The cast base of a welding robot is open underneath. Close it, and give the cables inside a fixed point.

The base has a round recess in its underside, 312 mm across and 6.5 mm deep, round an opening of 278 mm. On the ledge are six M5 threads, 10 mm deep, on a 295 mm circle at 0°, 60° and so on. The base stands flat on a steel floor plate, so nothing may stand out of the recess, including M5 button heads 2.75 mm high.

Inside, a cable clamp stands on the closure with two M5-threaded feet. They lie on the 90° line, 101 and 129 mm from the centre. Six cables pull lightly on it as the robot turns. Dust must stay out; there is no pressure. Quantity: 300 a year.

A flat disc does the job, cut by laser from 3 mm aluminium 5052-H32 in one step, with no machining.

Its diameter of 310 mm leaves 1 mm of play round the edge in the recess and 16 mm of overlap on the ledge. Sheet and button head together take 3 + 2.75 = 5.75 mm of the 6.5 mm depth, so the heads clear the floor plate by 0.75 mm.

Six 5.5 mm holes match the ledge. Two more at 101 and 129 mm take the clamp's screws from below, so the clamp is fixed to the lid on the bench and goes in with it. There is no gasket: the flat overlap under six screws has to keep the dust out, which is to be tested.

The part in build123d (millimetres):

```python
"""Base lid."""

import math
from build123d import *

def polar(radius, degrees):
    return radius * math.cos(math.radians(degrees)), radius * math.sin(math.radians(degrees))


def bolt_circle(d, count, start=0):
    return [polar(d / 2, start + k * 360 / count) for k in range(count)]


CLEARANCE = {3: 3.4, 4: 4.5, 5: 5.5, 6: 6.6, 8: 9, 10: 11, 12: 13.5}
LID_D = 310
LID_SHEET = 3
LID_BOLTS = bolt_circle(295, 6)
COIL_R, COIL_BOLTS = 115, [(0, -14), (0, 14)]


def base_lid_blank():
    with BuildSketch() as blank:
        Circle(LID_D / 2)
        with Locations(LID_BOLTS + [(u, COIL_R + v) for u, v in COIL_BOLTS]):
            Circle(CLEARANCE[5] / 2, mode=Mode.SUBTRACT)
    return blank.face()


with BuildPart() as lid:
    extrude(base_lid_blank(), LID_SHEET)

result = lid.part
```
